At the wrist of a wafer-handling robot, a hollow stainless shaft turns in two ball bearings and carries a keyed aluminium belt pulley at its lower end. We need the piece that clamps the pulley and both inner rings up against the shaft's shoulder.

Heights count upward from the shaft's lower end:
- Shaft: thread M25 x 1 from 0 to 4.5 mm, with a 0.5 mm chamfer at the end.
- Pulley: recess 42 mm across from 0 to 4 mm. Its floor takes the clamping force and passes it on through a hub 28.5 mm across.
- Wires and hoses bend round a liner whose rim reaches 0.8 mm below the shaft. Nothing may stand lower.

It is tightened from below. If the lift drives a hand down onto an obstacle, 1,500 N of drive plus 343 N of weight push along the shaft, about 1.85 kN, besides impact and tilt. The shaft reverses constantly, and the clamp must not loosen. Air is ISO class 3. We build 150 a year.

Height decides this part. A stock M25 locknut is 7 mm high and would stand 3 mm below the shaft, in the way of the lines. I make a round nut 4 mm high, which ends flush with the shaft.

It is turned from 303 stainless tube and passivated, so there is no plating to flake into class 3 air. Thread and nose are cut in one chucking, so that the nose presses evenly all round. The nose is 30 mm across and 0.8 mm high. It bears almost straight below the pulley's 28.5 mm hub instead of bending the pulley's web.

About 3.5 mm of thread engages. The steady push gives 1,850 / (0.5 x π x 24 x 3.5) = 14 N/mm² in shear, which is low for 303; impact and tilt are to be tested.

The outside is 33 mm, leaving 4.5 mm all round for a spanner. Its four slots, 4 mm wide and 2 mm deep, are open from below. Thread locker secures it, as there is no height for a second nut.

The part in OpenSCAD (millimetres):

```openscad
// Wrist nut, drawn upside down: z = 0 is the nose's face, which lies 4 mm above the shaft's lower end once fitted, and +z points down.

$fn = 96;

eps = 0.01;

// A round nut whose nose bears on the work.
d = 25;
outside = 33;
high = 4;
nose = 30;
nose_high = 0.8;

slot = 4;
slot_radius = 1.2;

module rounded_square(size, radius) {
    offset(r = radius)
        square(size - 2 * radius, center = true);
}

module slotted_nut() {
    difference() {
        union() {
            cylinder(d = nose, h = high);
            translate([0, 0, nose_high])
                cylinder(d = outside, h = high - nose_high);
        }

        translate([0, 0, -eps])
            cylinder(d = d, h = high + 2 * eps);

        for (angle = [45 : 90 : 315])
            rotate([0, 0, angle])
                translate([outside / 2, 0, -eps])
                    linear_extrude(height = high + 2 * eps)
                        rounded_square(slot, slot_radius);
    }
}

slotted_nut();
```
